Waste resist and solvent run from a spin coater's bowl into a screwed-on bottle below. Design the tube that leads them through the recess's roof into the bottle.

Heights are from the roof's top face. A polypropylene socket stands there, with a 20.1 bore up to a shoulder at +12; above the shoulder its bore is 16. The polypropylene roof is 8 thick, with a 20.1 hole. Under it a cap, also bored 20.1, holds the bottle. The bottle's rim is at -18 and its neck is 37 inside. To remove the bottle, the user unscrews it, which lowers it by 20, and draws it out forward. Its thread must stay dry. Flow is by gravity, at 18 to 30 °C. We build 150 machines a year.

Socket and roof are polypropylene, so a tube of the same plastic can be welded to the roof, and it resists the waste. Standard pipe, nominally 20 outside and 16 inside, suits the 20.1 holes and continues the socket's 16 bore without a real step. Its outside may be up to 0.3 over size, though, so a length that doesn't enter a 20.1 hole is turned down to 20. Otherwise it only has to be sawn square.

The length follows from the two ends. The top meets the shoulder at +12. The bottom must reach past the bottle's rim, or drops would run over the thread. It must also end less than 20 below the rim, or the lowered bottle would catch on it. I end it at -32, which is 14 inside the neck and leaves 6 of clearance when the bottle is drawn out. That makes the pipe 44 long.

CAD program (FreeCAD, mm):

```python
"""Drain pipe. It stands on z = 0, its lower end, which is 32 below the roof's top face; the heights in the constants are from the table."""

import FreeCAD as App
import Part
from FreeCAD import Vector

WALL = 8
RECESS_Z = 227
ROOF_Z = RECESS_Z + WALL
PIPE_D, PIPE_BORE = 20, 16  # PP pipe, DIN 8077
SOCKET_DEPTH = 12
BOTTLE_Z = 50
BOTTLE_H = 167
GL45_L = 16
CAP_Z = BOTTLE_Z + BOTTLE_H - GL45_L
DRAIN_PIPE_Z = CAP_Z + 2

length = ROOF_Z + SOCKET_DEPTH - DRAIN_PIPE_Z
d = PIPE_D
bore = PIPE_BORE

result = Part.makeCylinder(d / 2, length).cut(Part.makeCylinder(bore / 2, length))
Part.show(result)
```
